- Two of these hold a robot's cap, with its touchscreen, on the frame's top plate. 6,000 a year.
- Datum: top face of that plate, on the robot's axis; x forward. The rails stand at y = ±44.
- Cap: two bosses per rail for 3.5 mm tapping screws. Their tips are at x = -88, 47.8 mm up, and x = 79, 77.4 mm up, on a plane that slopes 10 degrees.
- The screen's back lies in the same plane between the bosses, and must be pressed against its seal.
- Plate: a shoulder stud at x = -86 (neck 6 × 2.5, head 11), and M4 screws from below at x = 150 and 168.
- A bin fills the space under the plate up to x = 125.
- A guest's hand presses the screen with 50 N.

No tool reaches the plate's rear half from below, because the bin is there, and the cap closes it from above. So the rear foot has an open slot, 7 mm wide, that slides forward under the stud's head. Only the front foot is screwed, into two self-clinching nuts.

Between the feet one strip of 1.9 mm DC01 rises, runs up the 10 degree slope and comes down again. Its sloping face meets the bosses and the screen's back together: the screws that hold the cap also clamp the screen on its seal, and the screen needs no frame of its own.

The strip is 22 mm wide. A hand that presses over one rail puts all 50 N on it. At the middle of the 208 mm slope that gives 2.6 N m, and with the 13.2 mm³ of a flat strip that is 196 MPa, taken as simply supported. At the side edge of the 216 mm wide screen, 64 mm outside the rail, the lever makes it 86 N, 4.5 N m and 339 MPa. The upright legs hold its ends and lower this, but DC01 can be counted on for only 140 MPa, so a flat strip is too weak: it may stay bent and slacken the seal. Taken the same way it also sags 6 mm, and the seal is squeezed by only 1 mm, so it can open under the hand; a stronger steel would sag as much. So both long edges of the slope are turned down into flanges, 10 mm high overall and within the 22 mm width, that end 8 mm short of the bends to the legs. That gives about 88 mm³, 51 MPa and a sag of 0.1 mm, still in 1.9 mm DC01, which fits under the stud's head. A notch at each end of a flange, 2 mm long and 4 mm deep, lets it fold and leaves 14 mm of flat strip. Wherever the hand presses, that part sees at most 0.82 N m, or 97 MPa. The flanges are folded first, and the punch for the legs is 16 mm wide, so that it goes in between them. The holes for the cap's screws lie near the ends, where the bending is small.

The part in CadQuery (millimetres):

```python
"""Screen rail. z = 0 is the floor under the robot, and the plate's top face is at HEAD_TOP, 869.39; y = 0 is the rail's own middle."""

import cadquery as cq

SIDES = (1, -1)

THIN = 1.9
PLATE = 4.76
HEAVY = 6.35
CLINCH_HOLE = 5.4  # for M4 self-clinching nuts
FACE_TILT, FACE_Z = 10, 947
FACE = cq.Location((0, 0, FACE_Z), (0, -FACE_TILT, 0))
SCREEN_BACK = -14
CAP_BOSS_X = (-92, 78)
CHASSIS_Z = 85
PILLAR_L, SPACER_L, SHORT_POST, LONG_POST = 123, 108, 172, 356
CHASSIS_TOP = CHASSIS_Z + HEAVY
DECK_Z = CHASSIS_TOP + PILLAR_L
DECK_TOP = DECK_Z + PLATE
LOW_Z = DECK_TOP + SPACER_L
LOW_TOP = LOW_Z + PLATE
MID_Z = LOW_TOP + SHORT_POST
MID_TOP = MID_Z + PLATE
HEAD_Z = MID_TOP + LONG_POST
HEAD_TOP = HEAD_Z + PLATE
CAP_SCREW_X = (150, 168)
CAP_STUD_X = -86
FLANGE_L, FLANGE_H = 188, 10  # on the slope's long edges, ending 8 short of the bends to the legs
NOTCH_L, NOTCH_W = 2, 4  # relief at the flanges' ends


def folded(points, t, width):
    """A strip of sheet bent along points (x, z), with the metal on their left and an inner radius of t."""
    line = [cq.Vector(*p) for p in points]
    ways = [(b - a).normalized() for a, b in zip(line, line[1:])]
    lefts = [cq.Vector(-w.y, w.x) for w in ways]
    far = [p + (a + b) * (t / (1 + a.dot(b))) for p, a, b in zip(line, lefts[:1] + lefts, lefts + lefts[-1:])]
    strip = cq.Workplane("XZ", origin=(0, width / 2, 0)).polyline(line + far[::-1]).close().extrude(width)
    for near, other, a, b in zip(line[1:], far[1:], ways, ways[1:]):
        outer, inner = (near, other) if a.cross(b).z > 0 else (other, near)
        strip = strip.edges(cq.NearestToPointSelector((inner.x, 0, inner.y))).fillet(t)
        strip = strip.edges(cq.NearestToPointSelector((outer.x, 0, outer.y))).fillet(2 * t)
    ends = [(line[k] + far[k]) * 0.5 for k in (0, -1)]
    corners = [
        strip.edges(cq.NearestToPointSelector((p.x, side * width / 2, p.y))).val() for p in ends for side in SIDES
    ]
    return strip.newObject(corners).fillet(3)


low, high = [
    cq.Vector((FACE * cq.Location((x, 0, SCREEN_BACK - THIN))).toTuple()[0])
    for x in (CAP_BOSS_X[0] - 12, CAP_BOSS_X[1] + 26)
]
toe = CAP_STUD_X + 8
half = 22 / 2 - THIN  # from the rail's middle to a flange's inner face
face = cq.Workplane(cq.Plane(FACE))

rail = folded(
    [
        (toe, HEAD_TOP + THIN),
        (low.x, HEAD_TOP + THIN),
        (low.x, low.z),
        (high.x, high.z),
        (high.x, HEAD_TOP),
        (CAP_SCREW_X[1] + 8, HEAD_TOP),
    ],
    THIN,
    22,
)

# the slope's flat edges make way for the flanges and their notches
notches = (
    face.workplane(offset=SCREEN_BACK - 2 * THIN)
    .rarray(1, 22, 1, 2)
    .rect(FLANGE_L + 2 * NOTCH_L, 2 * NOTCH_W)
    .extrude(4 * THIN)
)
flanges = folded([(-half, -FLANGE_H), (-half, -THIN), (half, -THIN), (half, -FLANGE_H)], THIN, FLANGE_L)
flanges = flanges.val().moved(FACE * cq.Location((0, 0, SCREEN_BACK), (0, 0, 1), 90))
rail = rail.cut(notches).union(cq.Workplane(obj=flanges))

# the toe slides under a stud's head
slot = cq.Workplane("XY", origin=(toe, 0, HEAD_TOP)).slot2D(25, 7).extrude(THIN)
screw_holes = (
    cq.Workplane("XY", origin=(0, 0, HEAD_TOP - 1))
    .pushPoints([(x, 0) for x in CAP_SCREW_X])
    .circle(CLINCH_HOLE / 2)
    .extrude(THIN + 2)
)
boss_holes = (
    face.workplane(offset=SCREEN_BACK + 1)
    .pushPoints([(x, 0) for x in CAP_BOSS_X])
    .circle(3.8 / 2)
    .extrude(-4)
)
rail = rail.cut(slot).cut(screw_holes).cut(boss_holes)

result = rail
```
